- **Purpose:** closes a hole in the floor of an oil channel in a rotary indexing table. It is taken out only to let a worn roller drop through.
- **Hole:** M36 x 1.5, through a floor 9 mm thick. The datum is the floor's underside.
- **Above:** rollers pass over the hole, their lower ends 12 mm above the datum. Nothing may touch them.
- **Seal:** a flat copper ring, 36.3 x 42 x 2 mm, lies against the datum face.
- **Below:** the frame's ring, 18 mm thick, lies against the same face, with a Ø50 hole round the plug. The plug should not stand out under that ring, and a socket must reach it from below.
- **Load:** gear oil without pressure; the tightening torque.
- **Quantity:** 60 a year.

Height is short on both sides: rollers pass 12 mm above the sealing face, and the frame ends 18 mm below it. I turn the plug from C45 bar, with thread and sealing face cut in one chucking so that the collar presses evenly on the copper.

The threaded end is 10.5 mm long. With the 2 mm ring under the collar it reaches 8.5 mm into the hole. So it ends just below the 9 mm floor and 3.5 mm clear of the rollers. A relief 2.65 mm wide lets the threading tool run out before the collar.

The collar is Ø44 and 4 mm thick, and covers the Ø42 ring fully. Below it stands a hexagon of 24 mm across flats, 9 mm high. Ring, collar and hexagon together take 15 mm, so the head stays 3 mm inside the frame. Over its corners the hexagon measures 27.7 mm, which leaves 11 mm all round in the Ø50 hole for a socket.

The part in FreeCAD (millimetres):

```python
"""Service plug. The collar bears on the copper ring at z = 0, which is 2 mm below the floor's underside. A standard plug's thread would stand in the rollers' way."""

import math

import FreeCAD as App
import Part
from FreeCAD import Vector

SERVICE_D = 36
SERVICE_L = 10.5
SERVICE_NECK = (2.65, 33.7)  # width and diameter of its relief
SERVICE_COLLAR, SERVICE_FLATS, SERVICE_HEAD_H, SERVICE_EDGE = (44, 4), 24, 9, 1

ORIGIN, AXIS_Z = Vector(0, 0, 0), Vector(0, 0, 1)


def section(*points):
    """Half a section through the z axis, to revolve."""
    corners = [Vector(x, 0, z) for x, z in points]
    return Part.Face(Part.makePolygon(corners + corners[:1]))


def ring_section(inner, outer, low, high):
    """A rectangle between those radii and levels, to revolve."""
    return section((inner, low), (outer, low), (outer, high), (inner, high))


def hexagon(across_flats, z=0):
    r = across_flats / 2 / math.cos(math.radians(30))
    corners = [Vector(r * math.cos(math.radians(a)), r * math.sin(math.radians(a)), z) for a in range(0, 360, 60)]
    return Part.Face(Part.makePolygon(corners + corners[:1]))


def service_plug_line():
    """Half its outline, from the end of the thread to the collar's rim."""
    r, rim, edge = SERVICE_D / 2, SERVICE_COLLAR[0] / 2, SERVICE_EDGE
    return [(r - edge, SERVICE_L), (r, SERVICE_L - edge), (r, 0), (rim, 0), (rim, -SERVICE_COLLAR[1])]


(neck_w, neck_d), collar = SERVICE_NECK, SERVICE_COLLAR[1]
plug = section((0, SERVICE_L), *service_plug_line(), (0, -collar)).revolve(ORIGIN, AXIS_Z, 360)
plug = plug.cut(ring_section(neck_d / 2, SERVICE_D, 0, neck_w).revolve(ORIGIN, AXIS_Z, 360))
plug = plug.fuse(hexagon(SERVICE_FLATS, -collar).extrude(Vector(0, 0, -SERVICE_HEAD_H)))

result = plug.removeSplitter()
Part.show(result)
```
